The top panel of a small robot car closes its body and carries the owner's electronics. Measured from the panel's centre, x along the car:

- It rests on two side flanges, flat from y = 53 to 63 mm on each side. Their M3 threads are at x = ±61.5, y = ±58 mm, and may scatter slightly.
- The neighbouring end panels begin at x = ±74.75 mm. The body is 132 mm wide.
- It holds 49 N at mid-span.
- Controller boards of several makes fix to it with M3 screws, without drilling.
- Four plugs stand in a row below it, centred on x = 10 mm and filling 7.3 mm along by 25 mm across. Fingers must reach them and draw them up.
- Pupils touch it, indoors.
- 2,000 a year.

Nothing here needs a fold, so the deck is a flat 148.5 x 132 mm blank, laser-cut from 1.5 mm 5052-H32, deburred and powder-coated. It leaves 0.5 mm to each end panel.

Fixed holes would suit only one board, so there are seventeen slots, five across and twelve along. They are cut 3.4 mm wide, so that an M3 screw still passes after coating.

The plugs come up through a 19.5 x 33 mm opening, centred at x = 12.5 mm, which leaves 8.6 mm ahead of the row for a fingertip. Its corners are cut and rounded.

The slots cost strength. The weakest line, at y = -7 mm, keeps 74 mm of metal. With 49 N along the middle it bends under 24.5 x 46 = 1,127 N mm, or about 40 MPa, far below yield.

The four screw holes are 3.8 mm, which takes up the coat and the scatter of the threads and still leaves a seat under a 5.5 mm head.

The model, in CadQuery:

```python
"""Deck."""

import cadquery as cq

BOX_W = 132
SHEET = 1.5
DECK_L, CORNER_R = 148.5, 1
M3_CLEAR = 3.4
SCREW_HOLE_D = 3.8  # under the panel screws' heads: room for the coat and the bends' scatter
DECK_SCREW_X = 61.5
SCREW_Y = 58
SLOT_W = M3_CLEAR  # for M3 screws and standoffs: 3.28 when coated, over the 3.2 of ISO 273
CROSS_SLOTS = [(-49, -34, 46.5), (-4, -41.5, 46.5), (42.5, 7.5, 27), (65, 4.5, 46.5), (65, -46.5, -4.5)]  # x, from y, to y
LONG_SLOTS = [  # y, from x, to x
    (33.5, -40.5, -7.5), (33.5, 7, 56), (20.5, -22.5, -8.5), (14.5, -22.5, -7.5),
    (0, -22.5, -11.5), (0, 28, 39.5), (-7, -35, -10.5), (-7, 34.5, 54.5),
    (-12.5, -29, -12), (-12.5, 28, 45), (-26.5, -22.5, -7.5), (-32.5, -22.5, -7.5),
]
OPENING_X, OPENING_L, OPENING_W, OPENING_CUT, OPENING_R = 12.5, 19.5, 33, 4.5, 2

deck = cq.Workplane("XY").rect(DECK_L, BOX_W).extrude(SHEET).edges("|Z").fillet(CORNER_R)

slots = cq.Workplane("XY")
for x, start, end in CROSS_SLOTS:
    slots = slots.moveTo(x, (start + end) / 2).slot2D(end - start, SLOT_W, 90)
for y, start, end in LONG_SLOTS:
    slots = slots.moveTo((start + end) / 2, y).slot2D(end - start, SLOT_W)
slots = slots.extrude(SHEET)

opening = (
    cq.Workplane("XY")
    .moveTo(OPENING_X, 0)
    .rect(OPENING_L, OPENING_W)
    .extrude(SHEET)
    .edges("|Z")
    .chamfer(OPENING_CUT)
    .edges("|Z")
    .fillet(OPENING_R)
)

result = (
    deck.cut(slots)
    .cut(opening)
    .faces(">Z")
    .workplane(origin=(0, 0, SHEET))
    .rarray(2 * DECK_SCREW_X, 2 * SCREW_Y, 2, 2)
    .hole(SCREW_HOLE_D)
)
```
